- Floating ring that seals under a sliding gate blade in a tube line.
- Datum: floor of its room in the lower plate. The room is 165.4 across and 3.8 deep, round a port of 153.6.
- Blade: flat acetal disc 160 across. It slides in from one side with its underside 3.8 to 4.2 up. Open, its edge still stands 78 from the port's axis.
- The housing above is open over a 160.6 circle and along the blade's path; elsewhere its face lies at 3.8.
- A soft sponge cord, 2.5 thick, is to lift the ring against the blade.
- Shut, the blade presses down with up to 650 N from air and a carrier. The cord must not carry that.
- 252 a year.

Light contact while the blade slides and solid support when it is loaded are two jobs, so the ring has two supports. A rebate 1.6 high round its foot holds the cord, squeezed by about a third, which lifts the ring. Under load the ring sinks by up to 0.2 and its 2.7 mm wide foot stands on the floor: 650 N on 1,330 mm² is 0.5 N/mm².

It is turned from HDPE tube, 153.6 inside, 165 outside and 4 high. Standing on its foot it still holds the blade 0.2 above the plate, so the blade does not scrape there.

On the far half the flange reaches 2 mm under the housing, which stops it after 0.5 of rise. The inner ramp beside the sealing face, 1.0 high, then begins at 3.5, below the blade. On the half where the blade comes in, no housing laps the flange. There the open blade still lies 4.5 mm over it, and the cord can lift the rest by 0.9 at most, so the flange's bevelled edge begins no higher than 3.7, also below the blade. From the flange the blade runs up the outer ramp, 0.7 high, so an incoming blade always pushes the ring down.

The model, in FreeCAD:

```python
"""Gate seal."""

import FreeCAD as App
import Part
from FreeCAD import Vector

TUBE_D = 160  # line port: 160 mm pneumatic conveying tube
TUBE_WALL = 3.2
LEAD_IN = 0.5
PLAY = 0.3
SEAL_RIM = 5
SEAL_H = 4
SEAL_FLANGE = 3.3
SEAL_RAMP = 1
SEAL_REBATE = 1.6
SEAL_FOOT_IN = 1


def turned(profile):
    points = [Vector(r, 0, z) for r, z in profile]
    face = Part.Face(Part.makePolygon(points + points[:1]))
    return face.revolve(Vector(0, 0, 0), Vector(0, 0, 1), 360)


d = TUBE_D

r0, r1, r2, foot = d / 2 - TUBE_WALL, d / 2 - PLAY, (d + SEAL_RIM) / 2, (d - SEAL_FOOT_IN) / 2

result = turned([(r0, 0), (foot, 0), (foot, SEAL_REBATE), (r2, SEAL_REBATE), (r2, SEAL_FLANGE - LEAD_IN), (r2 - LEAD_IN, SEAL_FLANGE), (r1, SEAL_FLANGE),
               (r1 - SEAL_H + SEAL_FLANGE, SEAL_H), (r0 + SEAL_RAMP, SEAL_H), (r0, SEAL_H - SEAL_RAMP)])
Part.show(result)
```
